We need the lower half of the arm clamp for a 7-inch quadcopter, which also serves as the floor under its camera. Take the centre of the board stack as datum, x right, y toward the tail.

Four arm roots lie on top, on the 45-degree diagonals. Each is held by M3 screws from below at (±10, ±10) and (±15.25, ±15.25). These screws also locate the arms during assembly. Between the roots lies a cross-shaped spacer, 30.4 mm wide and 6 mm thick, with a 6.5 mm centre hole that runs on through this plate. Round 5 mm standoffs stand at (±10.75, -71) and (±10, -42.5), each on an M3 screw from below. Two upright camera plates, 2 mm thick, stand fore and aft at (±10.6, -56.75) on tabs 10 mm long and 2 mm deep.

Each motor lifts with 25 N, up to 167 mm from the centre, so the arm brings 3.6 N m to its outer screw. Wires may cross the edges. Weight matters. 10,000 a year.

The clamp half has to be stiff and light, and everything on it is flat, so I rout it from 2.5 mm carbon-epoxy plate. Four ears reach 21.2 mm each way from the centre. They support each root to about 27.5 mm along its diagonal and leave over 4 mm of plate round the outer screws. Between the ears the edge steps in to 15.2 mm to save weight.

Toward the nose the plate narrows to a floor 28 mm wide, which swells a little round the front standoffs. A window with two diagonal webs, 1.6 mm wide, lightens it.

The arm screws get 3.1 mm holes, because they act as dowels. The standoff screws get 3.2. The tab slots are 2.1 by 10.1 mm. A router cannot cut square corners, so each slot ends in a rounded relief that lets the square tab in. The underside's outline and screw holes are chamfered 0.3 mm, for wires and for leading in the screws.

CAD program (build123d, mm):

```python
"""Bottom plate. The lower jaw of the arm clamp, running forward as the floor of the camera bay."""

from math import atan, degrees
from build123d import *

BOTTOM_T = 2.5
PLATE_T = 2
CORNER_R = 0.85
BLEND_R = 3
EDGE_BREAK = 0.3  # chamfer of outlines and lead-in of screw holes
SCREW_HOLE = 3.2
CLAMP_HOLE = 3.1  # the close fit of the arm screws in the bottom plate
LARGE_PATTERN, SMALL_PATTERN = 30.5, 20
CENTRE_HOLE = 6.5
NOSE_X, NOSE_Y = 10.75, -71
CAGE_X, CAGE_Y = 10, -42.5
SPACER_W = 30.4
CLAMP_HALF, EAR_REACH = SPACER_W / 2, 21.2
EAR_ROOT, EAR_SHOULDER, EAR_HEEL = 7, 13, 17.5
END_EAR_ROOT, END_EAR_SHOULDER, END_EAR_R = 6, 12, 6
FLARE_Y, FLARE_R = 28, 18
CAMERA_GAP = 19.2
CAMERA_X = (CAMERA_GAP + PLATE_T) / 2
CAMERA_Y = (NOSE_Y + CAGE_Y) / 2
TAB_L, TAB_PLAY, RELIEF_REACH = 10, 0.05, 0.7  # the camera's screws draw each plate against the inner wall of its slots
CROSS_WEB = 1.6
FLOOR_CROSS = (-55.5, 19, 10, 10)
FLOOR_HALF, NOSE_EAR_R, NOSE_DISH = 14, 4.2, 2
FLOOR_FRONT, NOSE_EAR_X = NOSE_Y - NOSE_EAR_R, NOSE_X + NOSE_EAR_R
FLOOR_NOSE = [(3, FLOOR_FRONT + NOSE_DISH, 8), (7.5, FLOOR_FRONT, 6), (NOSE_EAR_X, FLOOR_FRONT, NOSE_EAR_R),
              (NOSE_EAR_X, NOSE_Y + 2, BLEND_R), (FLOOR_HALF, NOSE_Y + 5.5, BLEND_R)]


def pair(x, y):
    return [(-x, y), (x, y)]


def square(side, y=0):
    return pair(side / 2, y - side / 2) + pair(side / 2, y + side / 2)


LONG_POSTS = pair(NOSE_X, NOSE_Y) + pair(CAGE_X, CAGE_Y)
CLAMP_HOLES = square(SMALL_PATTERN) + square(LARGE_PATTERN)


def outline(corners):
    """A face inside rounded corners, taken anticlockwise."""
    with BuildSketch() as sketch:
        Polygon(*[(x, y) for x, y, _ in corners], align=None)
        for x, y, radius in corners:
            if radius:
                fillet(sketch.vertices().sort_by_distance((x, y, 0))[0], radius)
    return sketch.sketch


def symmetric(right):
    """An outline from the corners of its right half, nose to tail."""
    return outline(right + [(-x, y, radius) for x, y, radius in reversed(right)])


def cross_window(y, length, front_w, rear_w):
    """Four triangles between two diagonal webs."""
    slant = degrees(atan((front_w + rear_w) / 2 / length))
    with BuildSketch() as sketch:
        Polygon(*pair(front_w / 2, y - length / 2), *pair(-rear_w / 2, y + length / 2), align=None)
        with Locations((0, y + length * (front_w / (front_w + rear_w) - 0.5))):
            for side in (-1, 1):
                Rectangle(CROSS_WEB, 2 * length, rotation=side * slant, mode=Mode.SUBTRACT)
        fillet(sketch.vertices(), CORNER_R)
    return sketch.sketch


def tab_slots():
    """The camera plates' slots, with T-bone reliefs for the tabs' square corners."""
    width, between_reliefs = PLATE_T + 2 * TAB_PLAY, TAB_L + 2 * TAB_PLAY - 2 * CORNER_R
    with BuildSketch() as sketch:
        with Locations(*pair(CAMERA_X, CAMERA_Y)):
            Rectangle(width, between_reliefs)
            with GridLocations(0, between_reliefs, 1, 2):
                SlotOverall(width + 2 * RELIEF_REACH, 2 * CORNER_R)
    return sketch.sketch


def clamp_corners(way, half):
    """The right side of a clamp jaw, which flares into a floor of that half width toward the tail (way 1) or the nose (-1)."""
    free_end = [(END_EAR_ROOT, -CLAMP_HALF, BLEND_R), (END_EAR_SHOULDER, -EAR_REACH, BLEND_R), (EAR_REACH, -EAR_REACH, END_EAR_R)]
    waist = [(EAR_REACH, -EAR_SHOULDER), (CLAMP_HALF, -EAR_ROOT), (CLAMP_HALF, EAR_ROOT), (EAR_REACH, EAR_SHOULDER), (EAR_REACH, EAR_HEEL)]
    corners = free_end + [(x, y, BLEND_R) for x, y in waist] + [(half, FLARE_Y, FLARE_R)]
    return [(x, way * y, radius) for x, y, radius in corners][::way]


def rim_and_holes(face, *diameters):
    """A face's outer edges, and the mouths of its round holes of those diameters."""
    mouths = [wire.edge() for wire in face.inner_wires() if len(wire.edges()) == 1]
    return face.outer_wire().edges() + [mouth for mouth in mouths if round(2 * mouth.radius, 2) in diameters]


with BuildPart() as part:
    with BuildSketch():
        add(symmetric(FLOOR_NOSE + clamp_corners(-1, FLOOR_HALF)))
        add(cross_window(*FLOOR_CROSS), mode=Mode.SUBTRACT)
        add(tab_slots(), mode=Mode.SUBTRACT)
        Circle(CENTRE_HOLE / 2, mode=Mode.SUBTRACT)
        with Locations(*CLAMP_HOLES):
            Circle(CLAMP_HOLE / 2, mode=Mode.SUBTRACT)
        with Locations(*LONG_POSTS):
            Circle(SCREW_HOLE / 2, mode=Mode.SUBTRACT)
    extrude(amount=BOTTOM_T)
    chamfer(rim_and_holes(part.faces().sort_by(Axis.Z)[0], CLAMP_HOLE, SCREW_HOLE), EDGE_BREAK)

result = part.part
```
